This head washes eight wells at once. It brings liquid to eight short needles and sucks through eight long ones.

Datum: middle of the needle rows at the height of the hanging pins; x towards the arm, y along the row, z up.
- Needles at 9 mm pitch, 2.02 mm outside, the inner end tapered to 1.8 mm over 1.2 mm. Short: 9 mm long, x -1.4, tips at z -16. Long: 29 mm long, x 1.4, tips at z -28.
- Hanging pins: M3, 7.5 mm of thread, at y ±36, shoulders at x 12.
- Hose barbs, M6 with 6 x 1 O-rings, on the side away from the arm at y 9 (supply) and -9 (suction).
- Channels must be open to a brush from both ends, closed by M8 plugs with 11.5 mm heads, 8 x 1 O-rings and 11.5 mm reach.
- Supply 1 bar, suction 0.5 bar below room pressure.
- Under 2 N complete.
- Buffer, distilled water.
- 1,000 a year.

It rests on the wells by its own weight, so it is acetal: 24 x 32 x 92 mm weighs 100 g before drilling. Acetal also takes threads and stands the buffer.

Two bores run the whole length, drilled from both ends. The supply bore is 3.5 mm, narrow so that liquid sweeps the air out; the suction bore is 6.8 mm. Their centres lie 12.1 mm apart, which leaves 0.6 mm between the plug heads. The outer needles stand 14.5 mm from the ends, 3 mm beyond the plugs' tips.

Each needle is pressed into a 2.00 mm reamed seat against a shoulder, which sets its height without glue. A smaller passage goes on up into the lower part of its bore, so the channels blow nearly empty. The long needles pass the supply bore with about 1 mm of wall.

The pins' threads lie 4.5 mm outside the last needles and below the suction bore.

CAD program (FreeCAD, mm):

```python
"""Short head. Eight channels, for a plate that lies lengthwise in the nest.

The origin lies on the underside, 11 mm below the hanging pins.
"""

import FreeCAD as App
import Part
from FreeCAD import Vector

PITCH = 9
HEAD_W, HEAD_H, HEAD_END, HEAD_CHAMFER = 24, 32, 14.5, 1.5
BORES = [(-2.4, 6.5, 3.5), (1.4, 18, 6.8)]  # x, z and diameter of supply and suction; liquid sweeps the air out of the narrow one
PORT_Y, BARB_M, PLUG_M, PLUG_DEPTH = [PITCH, -PITCH], 6, 8, 12
PORT_TAP, RING_SEAT = {BARB_M: 6.5, PLUG_M: 9.5}, (2.4, 0.8)  # the seat: wider than the thread, deep
DISPENSE = (0.6, 9)
SUCTION = (1, 29)
DISPENSE_AT, SUCTION_AT = (-1.4, -5), (1.4, -17)  # x and tip: the short needles stay above the wells
SEAT_D, PASSAGES = 2, (0.8, 1.6)  # each needle is pressed into a reamed seat, against the shoulder of its passage
SEAT_DRILL, SEAT_LEFT = 1.9, 0.5  # the reamer stops short of that shoulder
PIN_Y = (-36, 36)
PIN_Z = 11
THREAD_PITCH = {3: 0.5, 4: 0.7, 6: 1, 8: 1.25}
TAP_DRILL = {3: 2.5, 4: 3.3, 6: 5, 8: 6.8}
TAP_DEPTH = {"plastic": 8.5, "manifold": 7, "nut": 7.5, "arm": 9.5, "flag": 5.5, "belt": 5.5, "idler": 6.5, "support": 9, "strip": 5.5}


def channels(count):
    return [(k - (count - 1) / 2) * PITCH for k in range(count)]


def head_end(count):
    return channels(count)[-1] + HEAD_END


def holes(part, points, way, d, depth):
    """Cuts holes into the piece from the points, along way, to a depth."""
    for point in points:
        part = part.cut(Part.makeCylinder(d / 2, depth, point, way))
    return part


def tapped(part, points, way, d, depth):
    """Cuts blind threads, drilled three pitches deeper."""
    part = holes(part, points, way, d, depth)
    return holes(part, points, way, TAP_DRILL[d], depth + 3 * THREAD_PITCH[d])


def ports(part, points, way, d):
    """Cuts port threads with a seat for an O-ring of 1 mm cord."""
    part = holes(part, points, way, d + RING_SEAT[0], RING_SEAT[1])
    return holes(part, points, way, d, PORT_TAP[d])


NEEDLES = list(zip(BORES, PORT_Y, (DISPENSE, SUCTION), (DISPENSE_AT, SUCTION_AT), PASSAGES))
count = 8

w, end = HEAD_W / 2, head_end(count)
corners = [(-w, 0), (w - HEAD_CHAMFER, 0), (w, HEAD_CHAMFER), (w, HEAD_H), (-w, HEAD_H), (-w, 0)]
profile = Part.Face(Part.makePolygon([Vector(x, -end, z) for x, z in corners]))
part = profile.extrude(Vector(0, 2 * end, 0))

for (x, z, bore), y, (_, length), (row, tip), passage in NEEDLES:
    for side in (-1, 1):
        face, inward = [Vector(x, side * end, z)], Vector(0, -side, 0)
        part = ports(part, face, inward, PLUG_M)
        if bore < TAP_DRILL[PLUG_M]:  # a wide bore is its own tap drill
            part = holes(part, face, inward, TAP_DRILL[PLUG_M], PLUG_DEPTH)
    part = holes(part, [Vector(x, -end, z)], Vector(0, 1, 0), bore, 2 * end)

    barb = [Vector(-w, y, z)]
    part = ports(part, barb, Vector(1, 0, 0), BARB_M)
    part = holes(part, barb, Vector(1, 0, 0), TAP_DRILL[BARB_M], x + w)

    under = [Vector(row, c, 0) for c in channels(count)]
    for d, depth in ((SEAT_D, length + tip - SEAT_LEFT), (SEAT_DRILL, length + tip), (passage, z)):
        part = holes(part, under, Vector(0, 0, 1), d, depth)

part = tapped(part, [Vector(w, y, PIN_Z) for y in PIN_Y], Vector(-1, 0, 0), 3, TAP_DEPTH["plastic"])

result = part
Part.show(result)
```
